Each arm of a small drone stands on a foot that also shuts the motor in from below. Work along the arm with u from its pivot and z up from the ground, in mm.

- The arm is a channel open downward, 11.6 wide inside, ending in a pod 27.6 across at u 42. Its seat for this part is at z 21.7.
- The body's fork reaches u 7.6 with the arm out. It swings past as the arm folds, and then reaches u 9.2 within the channel's width; stay clear of it.
- Motor: 8.5 across at u 29.2, tail at z 7. The tail must stay centred, as gear mesh depends on it.
- A rubber cushion, 4 across and 3 thick, goes under the tail, squeezed by 0.5.
- Two 0.8 leads leave the tail and rise into the channel.
- Cooling air comes down round the motor and must get out.
- A rotor shaft's head hangs to z 17.1 at u 42. The tube round the shaft, 7.7 across at the seat and 7.56 at its end, hangs to z 18.5.
- 1.4 mm screws from below at u 15 and at u 42, 8.6 each side.
- One foot may take a 16 N landing.

We need 400,000 a year.

Cup, cover plate and landing leg are combined in one ABS moulding, so three screws close the whole arm. The plate is 1.2 mm thick. Its tongue starts at u 9.5, clear of the fork, and covers the lead channel.

The cup is 12.6 mm across with a 1 mm wall, and its axis is 0.5 mm inboard of the motor's, which gives the leads room to rise. Three ribs reach up to z 10.2 and centre the motor's tail in a circle that narrows from 8.56 to 8.5 mm. Between them air and leads can pass. A hollow stool ends at z 4.5, so the 3 mm cushion is squeezed to 2.5 mm under the tail.

A hollow web runs from the cup out past the rotor shaft. It braces the leg against landings, clears the shaft's head and leaves the end of the shaft's tube 0.16 mm on each side. Upright vents, 1 x 7.5 mm, let the air out at the sides. They need a slide on each side of the tool, which 400,000 pieces a year pay for.

The model, in build123d:

```python
"""Foot."""

from functools import cache
from math import radians, tan
from build123d import *

WALL = 1.2
RIB = 1.0
DRAFT = 1.0
FINE_DRAFT = 0.7
LEAD_IN = 0.3
SMALL_CLEAR = 1.6
SMALL_BOSS = 3.2
ARM_L = 42
LINK_HALF = 7
LINK_BOTTOM = 20.5
POD_R = 13.8
POD_BOTTOM = 21.7
FOOT_R, FOOT_WEB, FOOT_REACH, FOOT_SLOPE, FOOT_VENTS = 6.3, 10, 10, 0.82, (-0.5, 3)
VENT_L, VENT_Z = 7.5, 14
TONGUE_U = 9.5  # the foot's tongue ends clear of the body's fork
DISH_BOTTOM = LINK_BOTTOM - WALL
MODULE = 0.4
PINION_TEETH = 9
GEAR_TEETH = 55
MOTOR_U = ARM_L - MODULE * (PINION_TEETH + GEAR_TEETH) / 2
FOOT_U = MOTOR_U - 0.5
FOOT_SCREWS = [(15, 0), (ARM_L, 8.6), (ARM_L, -8.6)]
MOTOR_D = 8.5
CRADLE_TOP = 10.2
CUSHION_D = 4
CUSHION_Z = 4.5
UP = (Align.CENTER, Align.CENTER, Align.MIN)
CUT = Mode.SUBTRACT


def pad(sketch, start, end, draft=DRAFT, mode=Mode.ADD, blend=0):
    with BuildPart() as feature:
        extrude(sketch, amount=abs(end - start), dir=(0, 0, 1), taper=draft)
        if blend:
            fillet(feature.edges().group_by(Axis.Z)[-1], blend)
        if end < start:
            mirror(about=Plane.XY, mode=Mode.REPLACE)
    add(feature.part.moved(Pos(0, 0, start)), mode=mode)


def peg(d, start, end, draft=FINE_DRAFT, mode=Mode.ADD):
    height = abs(end - start)
    radii = (d / 2, d / 2 - height * tan(radians(draft)))[::1 if end > start else -1]
    with Locations((0, 0, min(start, end))):
        if draft:
            Cone(*radii, height, align=UP, mode=mode)
        else:
            Cylinder(d / 2, height, align=UP, mode=mode)


def bore(d, mouth, end, lead_in=LEAD_IN, draft=0):
    """A hole with a chamfer at its mouth."""
    peg(d, mouth, end, draft, CUT)
    if lead_in:
        peg(d + 2 * lead_in, mouth, mouth + (lead_in + 0.1) * (1 if end > mouth else -1), 45, CUT)


def oblong(x0, x1, y0, y1, r=0):
    with BuildSketch() as outline:
        with Locations(((x0 + x1) / 2, (y0 + y1) / 2)):
            if r:
                RectangleRounded(abs(x1 - x0), abs(y1 - y0), r)
            else:
                Rectangle(abs(x1 - x0), abs(y1 - y0))
    return outline.sketch


def flange_outline(grow):
    """The part of the foot's plate that shows under the pod."""
    with BuildSketch() as outline:
        with Locations((ARM_L, 0)):
            Circle(POD_R + grow)
        add(oblong(FOOT_U - FOOT_R - 1 - grow / 10, ARM_L, -LINK_HALF - grow, LINK_HALF + grow))
    return outline.sketch


def foot_web(z, inset):
    """Section of the web that runs from the motor's cup up past the rotor shaft."""
    drop = LINK_BOTTOM - z
    with BuildSketch(Plane.XY.offset(z)) as section:
        width, end = FOOT_WEB - 2 * inset - 0.06 * drop, ARM_L + FOOT_REACH - 1.3 * inset - FOOT_SLOPE * drop
        with Locations(((MOTOR_U - 4 + inset + end) / 2, 0)):
            SlotOverall(end - MOTOR_U + 4 - inset, width)
    return section.sketch


@cache
def foot_vents():
    with BuildPart() as vents:
        with BuildSketch(Plane.XZ):
            with Locations(*[(MOTOR_U + u, VENT_Z) for u in FOOT_VENTS]):
                SlotOverall(VENT_L, 1, rotation=90)
        extrude(amount=FOOT_R + 1, both=True)
    return vents.part


@cache
def make_foot():
    with BuildPart() as cradle:  # three ribs centre the motor's tail
        for angle in (0, 115, -115):
            pad(Pos(MOTOR_U, 0) * Rot(0, 0, angle) * oblong(MOTOR_D / 2 - 0.4, POD_R, -0.55, 0.55), 1, CRADLE_TOP, FINE_DRAFT)
        with Locations((MOTOR_U, 0)):
            bore(MOTOR_D + 0.06, CRADLE_TOP, 0.5, 0.4, 0.5)
    with BuildPart() as room:
        with Locations((FOOT_U, 0)):
            peg(2 * (FOOT_R - RIB), POD_BOTTOM, 1.4, DRAFT)
        loft([foot_web(3, RIB), foot_web(POD_BOTTOM, RIB)])
        add(cradle.part, mode=CUT)
    with BuildPart() as foot:
        with BuildSketch(Plane.XY.offset(LINK_BOTTOM)):
            add(flange_outline(0))
            add(oblong(TONGUE_U, MOTOR_U, WALL + 0.1 - LINK_HALF, LINK_HALF - WALL - 0.1))
        extrude(amount=POD_BOTTOM - LINK_BOTTOM)
        with Locations((ARM_L, 0)):
            peg(2 * POD_R, LINK_BOTTOM, DISH_BOTTOM, 15)
            peg(2 * (POD_R - WALL - 0.1), POD_BOTTOM, LINK_BOTTOM, 15, CUT)
        with Locations((FOOT_U, 0)):
            peg(2 * FOOT_R, LINK_BOTTOM, 1.2, DRAFT)
            peg(2 * FOOT_R - 0.68, 1.2, 0, 40)
        loft([foot_web(1.8, 0), foot_web(LINK_BOTTOM, 0)])
        add(room.part, mode=CUT)
        with Locations((MOTOR_U, 0)):  # stool for the cushion
            peg(CUSHION_D, 1, CUSHION_Z)
            peg(2, CUSHION_Z, 1.4, mode=CUT)
        add(foot_vents(), mode=CUT)
        with Locations(*FOOT_SCREWS[1:]):  # sunk heads under the pod
            peg(SMALL_BOSS + 2, LINK_BOTTOM, POD_BOTTOM, 0)
            peg(SMALL_BOSS - 0.2, DISH_BOTTOM, LINK_BOTTOM, 0, CUT)
        with Locations(*FOOT_SCREWS):
            peg(SMALL_CLEAR, LINK_BOTTOM, POD_BOTTOM, 0, CUT)
    return foot.part


result = make_foot()
```
